This link joins a doll robot's chest to its left arm: it turns 200 degrees about a left-right axis, and the arm spreads on it by 110 degrees about a fore-aft one. From the crossing of the axes, the chest bearing's inner ring ends 18.8 inboard and the chest's face is at 18; a hollow 8 mm journal reaches 7.8 outboard from that ring, with a groove at 12.9; the turning lines arrive at 16.4 with 10 N at stall, and 0.04 N m is needed. The arm's hub has a pulley of 8 radius, its groove 0.7 in front, a rear face 0.9 behind and a 3.47 mm pin 9.4 long; its lines pull 13 N from a 3.4 mm ferrule, whose 2.8 mm nose is 2.4 long and ends 8.5 inboard. The ferrule's sheath and the elbow's, 1 mm each, come through the journal; the elbow's runs on behind the ferrule to the arm. A rear cap rests 11.4 behind, 7 inboard and 4.5 up, and a light spring hooks on a 1.5 mm peg 3 inboard, 7.3 behind and 7 down. Make 20 a year.

Ten newtons at stall and 0.04 N m in use set the turning pulley. At 10.5 mm radius its lines run at 10, which gives 0.10 N m. Its face stands 0.3 off the chest, and only a 9.7 mm ring reaches in to the bearing.

The arm hangs on one side of its pivot, so its 13 N line pull tries to tip it. I therefore give the pin a boss 9.15 mm long, over two and a half times its diameter, on a back plate 2.6 thick.

With features facing three ways, the link is printed in PA12, and its pin and journal bores are reamed. The journal bore is blind, and the journal ends only 0.1 off its floor, so the last cut there needs a reamer ground flat at the end, with a lead of 0.3 at most; a longer lead would keep the link from seating on the bearing. A 19 mm collar holds the journal by press fit and by one set screw in its groove. The ferrule sits in a small block facing the arm's pulley. A pad at the back takes the cap's screw, and a boss takes the spring's peg.

The model, in CadQuery:

```python
"""Left shoulder. Turns in the chest; the arm spreads on its back plate. The origin lies where the two axes cross."""

import math
import cadquery as cq

FITS = {
    "line": (0.68, 0.7), "pilot": (1.18, 1.2), "bond 1.5": (1.58, 1.6), "bond 2.8": (2.83, 2.85),
    "run 3.5": (3.5, 3.51), "press 8": (7.92, 7.94),
}
LEAD_IN = 0.3
SMALL_PILOT = FITS["pilot"][0]
KNOT_HOLE, KNOT_POCKET = FITS["line"][0], 1.5
FERRULE_NOSE, FERRULE_NOSE_L = 2.8, 2.4
SOCKET_WALL = 0.9
GROOVE_DEPTH = 0.8
GROOVE_MOUTH = 1.0
GROOVE_FLOOR = 0.6
KNOT_DEPTH = 2
BEARING_W = 3.5
FLANGE_D = 9.2
JOURNAL_L = 11.3
JOURNAL_GROOVE_AT = 1.9
JOURNAL_GROOVE_D = 7.5
LIP_T = 0.8
LOCK_SCREW_L = 3
LOCK_TOP = JOURNAL_GROOVE_D / 2 + LOCK_SCREW_L
PEG_L = 6
PEG_HOOK, PEG_GAP, PEG_BOSS_D = 0.7, 2.2, 3.8  # from the head to the hook, and from the hook to the boss
SHOULDER_X = 30
SHOULDER_CAP_WALL = 1.6
SHOULDER_CAP_BACK = 13
SHOULDER_BOSS_Y = (1.05, 10.2)
SHOULDER_FACE = 12
SHOULDER_BEARING_X = SHOULDER_FACE - LIP_T - BEARING_W
DRUM_LEVEL, DRUM_RADIUS, DRUM_KNOTS = -16.4, 10.5, (125, 175)
SOCKET_MOUTH = (-8.5, -0.7, 0)
ARM_PEG = (-3, 7.3, -7)


def polar(radius, angle):
    return radius * math.cos(math.radians(angle)), radius * math.sin(math.radians(angle))


def both(half):
    return -half, half


def block(x, y, z):
    """A block over three spans."""
    return cq.Workplane("XY", origin=(x[0], y[0], z[0])).box(x[1] - x[0], y[1] - y[0], z[1] - z[0], centered=False)


def bar(start, end, diameter):
    """A cylinder from one point to another."""
    start, end = cq.Vector(start), cq.Vector(end)
    way = end - start
    return cq.Workplane(obj=cq.Solid.makeCylinder(diameter / 2, way.Length, start, way))


LOCK_X, LOCK_WAY = SHOULDER_BEARING_X + JOURNAL_L - JOURNAL_GROOVE_AT - SHOULDER_X, (0, -0.6, 0.8)  # of the screw in a shoulder's collar
LOCK_NOTCH_X, LOCK_NOTCH_R, LOCK_NOTCH_W = -14.7, 7.8, 4
SHOULDER_CAP_SCREW = (-7, 4.5)

bearing_face, pad = SHOULDER_BEARING_X + BEARING_W - SHOULDER_X, SHOULDER_CAP_BACK - SHOULDER_CAP_WALL

# drum with the groove for the lines
floor = DRUM_RADIUS - GROOVE_DEPTH
part = (
    cq.Workplane("XY")
    .polyline([
        (-17.7, 0), (-17.7, DRUM_RADIUS),
        (DRUM_LEVEL - GROOVE_MOUTH / 2, DRUM_RADIUS), (DRUM_LEVEL - GROOVE_FLOOR / 2, floor),
        (DRUM_LEVEL + GROOVE_FLOOR / 2, floor), (DRUM_LEVEL + GROOVE_MOUTH / 2, DRUM_RADIUS),
        (-15.1, DRUM_RADIUS), (-15.1, 0),
    ])
    .close()
    .revolve(360, (0, 0), (1, 0))
)
part = part.union(bar((bearing_face, 0, 0), (-17.7, 0, 0), FLANGE_D + 0.5))
part = part.union(bar((-15.1, 0, 0), (-9.9, 0, 0), 19).faces(">X").edges().fillet(1))

# round the lock screw
notch = (
    cq.Workplane(cq.Plane((LOCK_NOTCH_X, 0, 0), LOCK_WAY, (1, 0, 0)))
    .center(LOCK_NOTCH_R + LOCK_NOTCH_W / 2, 0)
    .rect(LOCK_NOTCH_W, LOCK_NOTCH_W)
    .extrude(5)
)
part = part.cut(notch)

# back plate and its boss
part = part.union(block((-10.5, 8.3), (2.9, 5.5), both(8.3)).edges("|Y and >X").fillet(8.2))
part = part.union(bar((0, SHOULDER_BOSS_Y[0], 0), (0, SHOULDER_BOSS_Y[1], 0), 6))
part = part.union(block((-10.6, -8.5), (-3, 0.9), both(2.3)))
part = part.union(block((-10, -4), (5.5, pad), (1.5, 7.5)).edges("|Y").fillet(1.5))  # pad for the cap

# The boss and the hole for a spring's peg. The boss ends a gap short of the hook.
peg_x, peg_y, peg_z = ARM_PEG
peg_floor = peg_y - (PEG_L - PEG_HOOK)
part = part.union(bar((peg_x, peg_floor - 0.8, peg_z), (peg_x, peg_y - PEG_GAP, peg_z), PEG_BOSS_D))
part = part.cut(bar((peg_x, peg_floor, peg_z), ARM_PEG, FITS["bond 1.5"][0]))

# seat for the journal, with a lead-in
radius = FITS["press 8"][0] / 2
part = part.cut(
    cq.Workplane("XY")
    .polyline([
        (bearing_face, 0), (bearing_face, radius + LEAD_IN), (bearing_face + LEAD_IN, radius),
        (-10.9, radius), (-10.9, 0),
    ])
    .close()
    .revolve(360, (0, 0), (1, 0))
)
part = part.cut(block((-11, -9.8), (1.4, 2.9), both(2.4)))  # way for the elbow's sheath

# seat for the arm's pin, with a lead-in
radius = FITS["run 3.5"][0] / 2
bottom, top = SHOULDER_BOSS_Y
part = part.cut(
    cq.Workplane("XY")
    .polyline([(0, top), (radius + LEAD_IN, top), (radius, top - LEAD_IN), (radius, bottom), (0, bottom)])
    .close()
    .revolve(360, (0, 0), (0, 1))
)
part = part.cut(
    cq.Workplane("XZ", origin=(0, pad, 0)).center(*SHOULDER_CAP_SCREW).circle(SMALL_PILOT / 2).extrude(pad - 6)
)

# For the set screw that bears in a journal's groove.
centre, outward = cq.Vector(LOCK_X, 0, 0), cq.Vector(LOCK_WAY)
part = part.cut(bar(centre, centre + outward * LOCK_TOP, FITS["bond 1.5"][0]))
part = part.cut(bar(centre + outward * LOCK_TOP, centre + outward * (LOCK_TOP + 4), 2.2))

# The boss with the ferrule in which an axis's sheath ends.
mouth = cq.Vector(SOCKET_MOUTH)
shoulder = mouth - cq.Vector(FERRULE_NOSE_L, 0, 0)
part = part.union(bar(shoulder, mouth, FERRULE_NOSE + 2 * SOCKET_WALL))
part = part.cut(bar(shoulder, mouth, FITS["bond 2.8"][0]))

# A line goes through a cross hole, and its knot lies in the pocket at the far end, open at the rim.
ends = [cq.Vector(DRUM_LEVEL, *polar(floor, angle)) for angle in DRUM_KNOTS]
part = part.cut(bar(*ends, KNOT_HOLE))
for near, far in (ends, ends[::-1]):
    out = (near - far).normalized()
    part = part.cut(bar(near - out * KNOT_DEPTH, near + out * (KNOT_DEPTH + GROOVE_DEPTH), KNOT_POCKET))

result = part
```
